Design the driven pulley of a 4:1 belt stage. The motor's pulley has 18 teeth of 2GT profile, 2 mm pitch. Distances run rearward from the back of the mounting plate, along the lead screw.

- The belt is 6 mm wide and runs from 2.8 to 8.8 mm.
- The screw's end is 5.98 mm across, from a shoulder at 7.3 mm to its tip at 18.8 mm. From 10.3 mm on it has two opposite flats, 0.5 mm deep.
- In front of that shoulder, a lock nut 14.7 mm over its corners turns with the screw and reaches back to 5.7 mm.
- A flange ring, 0.8 mm thick with a 22.25 mm bore, has to be held on the plate's side of the belt.

Keep 1 mm clear of the plate and stay within 23 mm of it. The pulley passes 0.68 N m in a jam and runs at 975 rpm in clean air. It must come off for service. Low weight matters; 300 a year.

Four times 18 is 72 teeth, 45.3 mm across. That is a stock size of toothed 6061 bar, so the pulley is simply turned from it and no teeth are cut. Anodising protects the grooves.

The belt runs level with the lock nut, so the front is hollowed to 20 mm diameter. The recess floor rests on the screw's shoulder, 1.6 mm behind the nut. The teeth are 7 mm wide, which gives the belt half a millimetre each side.

The rim round the recess is 22 mm outside and seats the flange. Its lip is staked outward by 0.5 mm to hold the ring, with no screws, and ends 1.1 mm from the plate.

A 14 mm hub, 6.5 mm long, stands behind the teeth. Its 4 mm wall has two M3 set screws at right angles, clear of the belt. One presses on a flat, the other on the round, and the pulley comes off when both are loosened.

The part in FreeCAD (millimetres):

```python
"""Screw pulley. z runs rearward along the lead screw, and the back of the mounting plate is at z = 12.7."""

import math
import FreeCAD as App
import Part
from FreeCAD import Vector

EDGE = 0.3  # edge break and lead-in
LEAD_IN = 0.5
M3 = 3
BELT_PITCH = 2
CORD_RISE = 0.254
TOOTH_H = 0.75
TOOTH_TIP_R = 0.555
TOOTH_FLANK_R = 1
TOOTH_FLANK_OFFSET = 0.4
GROOVE_PLAY, GROOVE_MOUTH_R = 0.04, 0.2  # the groove of stock 2GT pulley bar follows that tooth
LARGE_TEETH = 72
TEETH_FROM, TEETH_TO = 15, 22
FLANGE_T = 0.8
LARGE_SEAT_D = 22
LARGE_HUB_D = 14
LARGE_HUB_END = 28.5
RECESS_D, RECESS_FLOOR = 20, 20  # room for the lock nut in the large pulley
STAKE_H, STAKE_LAP = 0.4, 0.5  # the lip that is staked over the flange
LARGE_SET_D = M3
LARGE_SET_Z = 25.5
SET_ANGLES = (90, 0)
PULLEY_BORE = 6

AXIS = Vector(0, 0, 1)


def polar(r, angle):
    a = math.radians(angle)
    return Vector(r * math.cos(a), r * math.sin(a), 0)


def arc(centre, start, end):
    """The shorter arc about centre from start to end."""
    middle = (start - centre) + (end - centre)
    middle.normalize()
    return Part.Arc(start, centre + middle * (start - centre).Length, end).toShape()


def revolved(points):
    """A round piece from its section (radius, z)."""
    corners = [Vector(r, 0, z) for r, z in points]
    face = Part.Face(Part.makePolygon(corners + corners[:1]))
    return face.revolve(Vector(0, 0, 0), AXIS, 360)


def pulley_r(teeth):
    return teeth * BELT_PITCH / math.tau - CORD_RISE


def belt_groove(teeth, play=0):
    """The arcs (centre, start, end) of the groove on +x for a 2GT tooth grown by play, with its rounded mouth and the land after it."""
    r = pulley_r(teeth)
    origin = Vector(0, 0, 0)
    flank = TOOTH_FLANK_R + play
    flank_centre = Vector(r, -TOOTH_FLANK_OFFSET, 0)
    tip_centre = Vector(r - (TOOTH_H - TOOTH_TIP_R), 0, 0)
    slope = math.atan2(TOOTH_H - TOOTH_TIP_R, TOOTH_FLANK_OFFSET)
    blend = flank_centre + Vector(-math.sin(slope), math.cos(slope), 0) * flank

    # the mouth's round touches the land from inside and the flank from outside
    a, b, d = r - GROOVE_MOUTH_R, flank + GROOVE_MOUTH_R, flank_centre.Length
    angle = math.degrees(math.acos((a**2 + d**2 - b**2) / (2 * a * d)) - math.atan2(TOOTH_FLANK_OFFSET, r))
    mouth_centre, land = polar(a, angle), polar(r, angle)
    mouth = flank_centre + (mouth_centre - flank_centre) * (flank / b)

    def other(p):
        return Vector(p.x, -p.y, 0)

    return [
        (other(mouth_centre), other(land), other(mouth)),
        (other(flank_centre), other(mouth), other(blend)),
        (tip_centre, other(blend), blend),
        (flank_centre, blend, mouth),
        (mouth_centre, mouth, land),
        (origin, land, polar(r, 360 / teeth - angle)),
    ]


def pulley_section(teeth):
    groove = belt_groove(teeth, GROOVE_PLAY)
    edges = []
    for i in range(teeth):
        turn = App.Rotation(AXIS, i * 360 / teeth)
        edges += [arc(*[turn.multVec(p) for p in points]) for points in groove]
    section = Part.Face(Part.Wire(edges))
    section.translate(Vector(0, 0, TEETH_FROM))
    return section


def flange_seat(seat_d, lip_d, z, way, staked):
    """From the teeth's end at z outward: the flange's seat and its lip, staked over or still upright."""
    seat, lip, face = seat_d / 2, lip_d / 2, z + way * FLANGE_T
    bead = seat + STAKE_LAP
    if staked:
        return [(seat, z), (seat, face), (bead, face), (bead, face + way * STAKE_H), (lip, face + way * STAKE_H)]
    top = face + way * round(STAKE_H * (bead**2 - lip**2) / (seat**2 - lip**2), 2)
    return [(seat, z), (seat, top), (lip, top)]


def screw_pulley_hub():
    hub = LARGE_HUB_D / 2
    return [(hub - LEAD_IN, LARGE_HUB_END), (hub, LARGE_HUB_END - LEAD_IN), (hub, TEETH_TO)]


staked = True

bore, recess = PULLEY_BORE / 2, RECESS_D / 2
seat = flange_seat(LARGE_SEAT_D, RECESS_D, TEETH_FROM, -1, staked)

pulley = pulley_section(LARGE_TEETH).extrude(Vector(0, 0, TEETH_TO - TEETH_FROM))
pulley = pulley.fuse(revolved([(0, LARGE_HUB_END), *screw_pulley_hub(), (0, TEETH_TO)]))
pulley = pulley.fuse(revolved([*seat, (recess, TEETH_FROM)]))
pulley = pulley.cut(revolved([(0, TEETH_FROM), (recess, TEETH_FROM), (recess, RECESS_FLOOR), (bore + EDGE, RECESS_FLOOR),
                              (bore, RECESS_FLOOR + EDGE), (bore, LARGE_HUB_END), (0, LARGE_HUB_END)]))
for angle in SET_ANGLES:
    pulley = pulley.cut(Part.makeCylinder(LARGE_SET_D / 2, LARGE_HUB_D, Vector(0, 0, LARGE_SET_Z), polar(1, angle)))

result = pulley.removeSplitter()
Part.show(result)
```
